A picking gantry runs on two parallel guides, and this cross member joins them at each end, between two 5 mm plates whose inner faces are 1,032 mm apart; each plate has two 5.5 mm holes, 10 mm above and below the member's axis. Measured from its middle, a lamp hangs from M5 screws at −475 and +405 mm and a cable tray from one at +470 mm, both on a lower face 20 mm under the axis, while a camera stands on the upper face, 20 mm over the axis, with M5 screws at −73 and +13 mm. The carriage can push the guides sideways with 120 N; ten members are needed a year, for use outdoors.

A 20 x 40 mm V-slot profile in 6063, set with its 40 mm side upright, puts a slotted face exactly 20 mm above the axis and another 20 mm below. Lamp, tray and camera then fasten with slot nuts at their own positions, and nothing is drilled along the length.

The profile is sawn to 1,032 mm. Each end has two M5 threads, 14 mm deep, in the profile's own cores, which lie 10 mm either side of the axis and so meet the plates' holes. Two screws an end also stop the member from turning. An M5 x 16 through the 5 mm plate leaves 11 mm in the thread.

The 120 N acts along the member and puts only 60 N on each screw. Black anodising protects it, with the threads masked.

The part in build123d (millimetres):

```python
"""Gantry end rail. z runs along it from its end at -516 mm, so its middle lies at z = 516; x points up when it is fitted."""

import functools
from build123d import *

RAIL, SKIN, LOAD_PLATE = 45, 3, 8
SLOT, SLOT_LIP, SLOT_DEPTH, SLOT_CHEEK, RAIL_WALL, RAIL_CORES, RAIL_CORNER = 10, 3, 13.5, 11, 1.8, {45: 10.2, 40: 6.8}, 3
END_THREAD = 28  # M12 in the core of a rail
SIDE_RAIL, CROSS_RAIL = 1800, 1750
HALF_W = CROSS_RAIL / 2 + SKIN
DECK = 805
EDGE, FRAME = SKIN + RAIL / 2, SKIN + RAIL
RAIL_PLAY = 0.5
BOX_W, BOX_L = 300, 535
FLOOR = -SKIN - 4 * RAIL
BOX_H = LOAD_PLATE - FLOOR
POD_H = 400
ROW = [-EDGE - k * RAIL for k in range(5)]
CROSS_U = {"A": 265, "B": 187}
BAY = HALF_W - BOX_W
YOKE_GAP = 11
TYRE_D = 470
AXLE_Z = TYRE_D / 2
YOKE_LIP = 9
YOKE_TOP = DECK - BOX_H - YOKE_GAP - AXLE_Z
LEG_POST = YOKE_TOP - YOKE_LIP - 2 * RAIL
CAB_W, CAB_TOP = 730, 1240
CAB_D = CROSS_U["A"] + EDGE
GASKET = 1
CAB_EAVES = CAB_TOP - SKIN - GASKET
CAB_ROW = CAB_EAVES - RAIL / 2
LEVEL = [DECK + z for z in ROW]
POST = 40
POST_L = 620
VEE, VEE_CORE, VEE_THREAD = 20, 4.2, 14  # 20 x 40 V-slot rail
PLATE, CARRIAGE_GAP = 5, 4
GUIDE_X = BAY + SKIN - POST - VEE / 2
GUIDE_L = 1280
GUIDE_FACE = GUIDE_X - VEE / 2
END_L, BEAM_L = 2 * (GUIDE_FACE - PLATE), 2 * (GUIDE_FACE - CARRIAGE_GAP - PLATE)
UPRIGHT_L = 600


def grid(xs, ys):
    return [(x, y) for x in xs for y in ys]


def both(half, middle=0):
    return (middle - half, middle + half)


def oblong(x0, y0, x1, y1):
    return [(x0, y0), (x1, y0), (x1, y1), (x0, y1)]


VEE_SLOTS = both(VEE / 2)
BARS = {
    "Side rail": (RAIL, RAIL, SIDE_RAIL, 0), "Cross rail": (RAIL, RAIL, CROSS_RAIL, 2), "Tie": (RAIL, RAIL, BOX_W - 2 * SKIN, 2),
    "Lid tie": (RAIL, RAIL, BOX_W - 2 * FRAME - RAIL_PLAY, 0), "Sill": (RAIL, RAIL, BOX_L - 2 * FRAME - RAIL_PLAY, 0),
    "Pod post": (RAIL, RAIL, POD_H + FLOOR - SKIN, 2), "Leg post": (RAIL, RAIL, LEG_POST, 0),
    "Cabinet rail": (RAIL, RAIL, CAB_W - 2 * SKIN, 2), "Cabinet tie": (RAIL, RAIL, CAB_D - 2 * FRAME, 0),
    "Cabinet front post": (RAIL, RAIL, CAB_ROW - LEVEL[0] - RAIL, 0), "Cabinet rear post": (RAIL, RAIL, CAB_ROW - LEVEL[1] - RAIL, 0),
    "Gantry post": (POST, POST, POST_L, 0), "Guide rail": (2 * VEE, VEE, GUIDE_L, 0), "Gantry end rail": (2 * VEE, VEE, END_L, 2),
    "Beam": (2 * VEE, VEE, BEAM_L, 2), "Lift upright": (2 * VEE, VEE, UPRIGHT_L, 0)}


def polygon(corners):
    """A sketch through corners (x, y), or (x, y, radius) where one is rounded."""
    points = [c[:2] for c in corners]
    if sum(p[0] * q[1] - q[0] * p[1] for p, q in zip(points, points[1:] + points[:1])) < 0:
        points.reverse()
    with BuildSketch() as shape:
        Polygon(*points, align=None)
        for x, y, radius in (c for c in corners if len(c) == 3):
            fillet(shape.vertices().sort_by_distance((x, y, 0))[0], radius)
    return shape.sketch


def pins(d, centres, start, end, plane=Plane.XY):
    """Round pins square to a plane: added they are bosses, taken away they are holes."""
    with BuildPart() as body:
        with BuildSketch(plane.offset(start)):
            with Locations(*centres):
                Circle(d / 2)
        extrude(amount=end - start)
    return body.part


def slot_section(half, web=2.6):
    """The T-slot in the +y face of a square profile."""
    room, core = half - SLOT_CHEEK, half - SLOT_DEPTH
    side = [(SLOT / 2, half), (SLOT / 2, half - SLOT_LIP), (room, half - SLOT_LIP), (room, room + web), (core - web, core)]
    return polygon(side + [(-x, y) for x, y in reversed(side)])


@functools.cache
def rail_section(width, depth):
    """A square profile with four 10 mm T-slots, or the 20 x 40 V-slot profile."""
    half = depth / 2
    with BuildSketch() as section:
        if width == depth:
            room, slot = half - SLOT_CHEEK, slot_section(half)
            void = polygon(oblong(room + RAIL_WALL, room + RAIL_WALL, half - RAIL_WALL, half - RAIL_WALL))
            RectangleRounded(width, depth, RAIL_CORNER)
            Circle(RAIL_CORES[width] / 2, mode=Mode.SUBTRACT)
            with PolarLocations(0, 4):
                add(slot, mode=Mode.SUBTRACT)
                add(void, mode=Mode.SUBTRACT)
        else:
            side = [(4.6, half), (3.1, half - 1.5), (3.1, half - 1.8), (5.5, half - 1.8), (5.5, half - 2.8), (2.2, half - 6.1)]
            slot = polygon(side + [(-x, y) for x, y in reversed(side)])
            RectangleRounded(width, depth, 1.5)
            with Locations(*[Location((x, 0), angle) for x in VEE_SLOTS for angle in (0, 180, -90 if x > 0 else 90)]):
                add(slot, mode=Mode.SUBTRACT)
            with Locations(*grid(VEE_SLOTS, [0])):
                Circle(VEE_CORE / 2, mode=Mode.SUBTRACT)
            side = [(2.7, 8.2), (2.7, 7), (6.1, 2), (6.1, -2), (2.7, -7), (2.7, -8.2)]
            add(polygon(side + [(-x, y) for x, y in reversed(side)]), mode=Mode.SUBTRACT)
    return section.sketch


def end_threads(name):
    """Size, depth and centres of the threads in a profile's ends."""
    return (12, END_THREAD, [(0, 0)]) if BARS[name][0] == BARS[name][1] else (5, VEE_THREAD, grid(VEE_SLOTS, [0]))


name = "Gantry end rail"

width, depth, length, tapped = BARS[name]
with BuildPart() as bar:
    extrude(rail_section(width, depth), length)
    if tapped:
        d, deep, centres = end_threads(name)
        for start in (0, length - deep):
            add(pins(d, centres, start, start + deep), mode=Mode.SUBTRACT)

result = bar.part
```
